In a toy's battery box, one AAA cell's minus end is reached by a coil spring, and this part links that spring to a wire. Heights are from the cell's axis.
- It slides up into a slot in the end wall, 8.2 mm wide and 0.5 mm deep, from the open rim at -3.3 to the roof at 5.3.
- A slit 3 mm wide leads through the roof, whose top is at 6.5. The part must stay in when the box is turned over.
- The spring is 4 mm across, sits on the axis, presses with 3 N and is soldered on.
- One insulated wire, 0.8 mm thick, is soldered on above the roof.
- Current: 0.9 A at most.
- Quantity: 100,000 a year.

A flat plate with a tag does the whole job. The coil spring gives the force, so the plate needs no spring temper, and plain DC01 strip, 0.3 mm thick, is enough. It is stamped and then nickel plated, which takes solder and resists corrosion.

The plate is 8 mm wide and 8.6 mm high, which leaves 0.2 mm in the slot and fills it from rim to roof. A 2.6 mm tag passes the slit and is bent back over the wall once the part is in. That bend is the only fastening.

The wire goes through a 1.5 mm hole near the tag's end, which also serves the die's pilot. Beside the hole 1.1 × 0.3 = 0.33 mm² of steel is left, so 0.9 A gives 2.7 A/mm². The corners are rounded so that the plate slides in.

The model, in build123d:

```python
"""Minus contact."""

from math import pi, radians, tan
from build123d import *

THIN = 1.2  # the battery box's roof
RIB_DRAFT = 0.7
CELL_Y = 5.6
CELL_Z = 31.7
CONTACT_T, CONTACT_W, DIMPLE_D, DIMPLE_H = 0.3, 8, 2.4, 0.7
TAG_W, TAG_H, SHORT_TAG_H, TAG_BEND = 2.6, 4.5, 3, 0.15
BAY_RIM = 28.4
BAY_ROOF = 37
BOX_TOP = BAY_ROOF + THIN


def slope(angle):
    return tan(radians(angle))


def rod(at, d, z0, z1, draft=RIB_DRAFT):
    """A round boss or hole, d across at z0, that widens toward z1."""
    start, length = Plane((*at, z0), x_dir=(1, 0, 0), z_dir=(0, 0, z1 - z0)), abs(z1 - z0)
    return Solid.make_cone(d / 2, d / 2 + length * slope(draft), length, start) if draft else Solid.make_cylinder(d / 2, length, start)


def contact_outline(width, tag):
    """A contact seen from the cell, about the cell's axis: corners as (x, y, radius)."""
    top, low = BAY_ROOF - CELL_Z, BAY_RIM - CELL_Z
    tail = [(TAG_W / 2, top, 0.2), (TAG_W / 2, top + tag, 0.6), (-TAG_W / 2, top + tag, 0.6), (-TAG_W / 2, top, 0.2)]
    return [(-width / 2, low, 0.5), (width / 2, low, 0.5), (width / 2, top, 0.5), *tail, (-width / 2, top, 0.5)]


WIRE_HOLE_UP, CONTACT_HOLE = BAY_ROOF - CELL_Z + TAG_H - TAG_W / 2, 1.5  # the die's pilot uses the hole too
CONTACTS = {"plus": (CONTACT_W, TAG_H, WIRE_HOLE_UP, 0), "minus": (CONTACT_W, TAG_H, WIRE_HOLE_UP, None), "bridge": (2 * CELL_Y + CONTACT_W, SHORT_TAG_H, 0, -CELL_Y)}


def flat_contact(width, tag, hole, dimple):
    corners = contact_outline(width, tag)
    with BuildPart() as plate:
        with BuildSketch() as flat:
            Polygon(*[corner[:2] for corner in corners], align=None)
            for x, y, radius in corners:
                fillet(flat.vertices().sort_by_distance((x, y))[0], radius)
            with Locations((0, hole)):
                Circle(CONTACT_HOLE / 2, mode=Mode.SUBTRACT)
        extrude(amount=CONTACT_T)
        if dimple is not None:
            add(rod((dimple, 0), DIMPLE_D, CONTACT_T + DIMPLE_H, CONTACT_T, 45))
            add(rod((dimple, 0), DIMPLE_D, DIMPLE_H, 0, 45), mode=Mode.SUBTRACT)
    return plate.part


kind = "minus"

flat, fold, allowance = flat_contact(*CONTACTS[kind]), BOX_TOP - CELL_Z, pi / 2 * (TAG_BEND + CONTACT_T / 2)
line = Axis((0, fold, -TAG_BEND), (-1, 0, 0))
with BuildPart() as bent:
    add(flat.split(Plane.ZX.offset(fold), Keep.BOTTOM))
    with BuildSketch(Plane.XZ.offset(-fold)):
        Rectangle(TAG_W, CONTACT_T, align=(Align.CENTER, Align.MIN))
    revolve(axis=line, revolution_arc=90)
    add((Pos(0, -allowance) * flat).split(Plane.ZX.offset(fold), Keep.TOP).rotate(line, 90))

result = bent.part
```
